In the tilting head of a glass lifter, a rocker made of two steel plates swings on a fixed 25 mm pin, and needs a bearing body that joins them. The plates are 10 mm thick, their outer faces are 80 mm apart, and each has an eye of 31 mm radius about the pin's axis. The pin is held in two fixed plates whose inner faces are 94 mm apart. At the relief pressure of the tilt cylinder the rocker loads the pin with up to about 58 kN, square to its axis and shared by both plates, while it swings slowly through less than a right angle. The pin supplies grease through a 3 mm outlet near each end, centred 47 mm from the middle on one side and 48.5 mm on the other. Site dirt is normal, worn bearings must be replaceable, and 150 are built a year.

Two thin plates would wear quickly on the pin and could twist against each other. A tube through both gives them length to bear on and keeps them parallel. It is turned from S355, which welds well to the plates.

The tube is 90 mm long. That leaves 2 mm to the fixed plates on each side, room for the 1.5 mm flange of a bush and 0.5 mm of play.

The bore is 28 mm, for standard bronze bushes on a 25 mm pin, one pressed in from each end. It is finished after welding, which would pull it out of round. Each bush has 20 mm of bearing length centred 35 mm from the middle, exactly under a rocker plate. The load therefore passes straight through, and the tube hardly bends. The pressure is 58 kN / (2 × 25 × 20 mm) = 58 MPa, which greased bronze takes at this slow swing. The pin as drawn hardly greases it, though: both outlets are centred beyond the outer ends of the bushes, which lie 46.5 mm from the middle, so most of the grease escapes past the flanges. Before the pin is made, its outlets must move in to 40 mm from the middle, and the ways that feed them must be drilled deeper to match.

The outside is 40 mm: a 6 mm wall to weld to, with 11 mm of plate left round it.

The part in OpenSCAD (millimetres):

```openscad
// Rocker tube.

$fn = 96;

lead_in = 1;        // chamfers on shafts
mouth_break = 0.5;  // chamfers on reamed and bored holes
bush_seat = 28;     // seat of the bush for a 25 pin
bracket_out = 45;
sleeve = 40;

outside = sleeve;
bore = bush_seat;
length = 2 * bracket_out;
edge = lead_in;

end = length / 2;
mouth = bore + 2 * mouth_break;

// Revolves a half section of [diameter, z] corners about Z.
module turned(profile) {
    rotate_extrude()
        polygon([for (p = profile) [p[0] / 2, p[1]]]);
}

turned([
    [mouth, -end],
    [outside - 2 * edge, -end],
    [outside, edge - end],
    [outside, end - edge],
    [outside - 2 * edge, end],
    [mouth, end],
    [bore, end - mouth_break],
    [bore, mouth_break - end]
]);
```
